This plate joins a welding chuck to a positioner's table. 40 a year.

- Table: flat, 500 mm across, with six M12 tapped holes 60° apart on a circle of 380 to 410 mm, depending on the machine. The plate must suit them all and not overhang the table.
- Chuck base: flat underside, held by four M20 bolts at (±95, ±101) mm from the centre. They reach 22 mm past the plate's front face. The base covers a 316 mm circle cut to 246 mm wide, plus a bar 154 mm wide along X that runs past the plate.
- A centring spigot has a foot 64.95 mm across and 9.8 mm high, which must lie wholly below the front face.
- Load: 180 kg with the table on its side, and 300 N m of overhang.
- Carries the welding return current to the table.

The table's holes vary in radius but not in angle, so six radial slots 14 mm wide take the M12 bolts. Their end rounds are centred at 207 mm radius, past the largest circle's 205 mm. At 460 mm across, the plate keeps 16 mm of rim outside them and stays on the table.

The M20 bolts reach 22 mm in, so a 25 mm plate can be tapped right through for them and needs no nuts behind. The spigot's foot drops into a 65 mm recess, 10 mm deep, and the base shuts it in with 0.2 mm to spare. A 40 mm bore runs on behind.

S355 plate is flame-cut, stress-relieved so that it stays flat, faced on both sides and ground. The slots are milled. The faces are oiled, not painted, to pass current. Four shallow milled rings and three 8 mm holes complete the front.

CAD program (CadQuery, mm):

```python
"""Faceplate."""

import cadquery as cq

MOUTH = 0.5  # chamfer at the mouth of a hole
EDGE = 1  # chamfer at the mouth of the spigot's recess
PLATE_D, PLATE_EDGE = 460, 2
PLATE_T = 25
SLOT_COUNT, SLOT_W, SLOT_TO = 6, 14, 207
SLOT_FROM = 80  # centre of the round at the inner end of the slots
RING_RADII, RING_DEPTH = (78, 117, 156, 195), 0.5  # setting rings
PLATE_HOLE, PLATE_HOLE_R, PLATE_HOLE_COUNT = 8, 187, 3
SPIGOT_FOOT_D = 65
RECESS_DEPTH = 10
PLATE_BORE = 40
MOUNT = 20
MOUNT_X = 95
MOUNT_Y = 101
MOUNT_HOLES = [(sx * MOUNT_X, sy * MOUNT_Y) for sx, sy in ((1, 1), (-1, 1), (-1, -1), (1, -1))]

plate = (
    cq.Workplane()
    .circle(PLATE_D / 2)
    .extrude(PLATE_T)
    .faces(">Z").edges().chamfer(PLATE_EDGE)
    .faces(">Z").workplane()
    .hole(SPIGOT_FOOT_D, RECESS_DEPTH)
    .faces(">Z").edges(cq.selectors.RadiusNthSelector(0)).chamfer(EDGE)
    .faces(">Z").workplane()
    .hole(PLATE_BORE)
    .faces(">Z").workplane()
    .pushPoints(MOUNT_HOLES)
    .cskHole(MOUNT, MOUNT + 2 * MOUTH, 90)
    .faces(">Z").workplane()
    .polarArray(PLATE_HOLE_R, 0, 360, PLATE_HOLE_COUNT)
    .cskHole(PLATE_HOLE, PLATE_HOLE + 2 * MOUTH, 90)
)

slots = (
    cq.Workplane()
    .polarArray((SLOT_FROM + SLOT_TO) / 2, 90, 360, SLOT_COUNT)
    .slot2D(SLOT_TO - SLOT_FROM + SLOT_W, SLOT_W)
    .extrude(PLATE_T)
)
plate = plate.cut(slots)

for r in RING_RADII:
    ring = (
        cq.Workplane("XZ")
        .polyline([(r - RING_DEPTH, PLATE_T), (r, PLATE_T - RING_DEPTH), (r + RING_DEPTH, PLATE_T)])
        .close()
        .revolve(360, (0, 0, 0), (0, 1, 0))
    )
    plate = plate.cut(ring)

result = plate
```
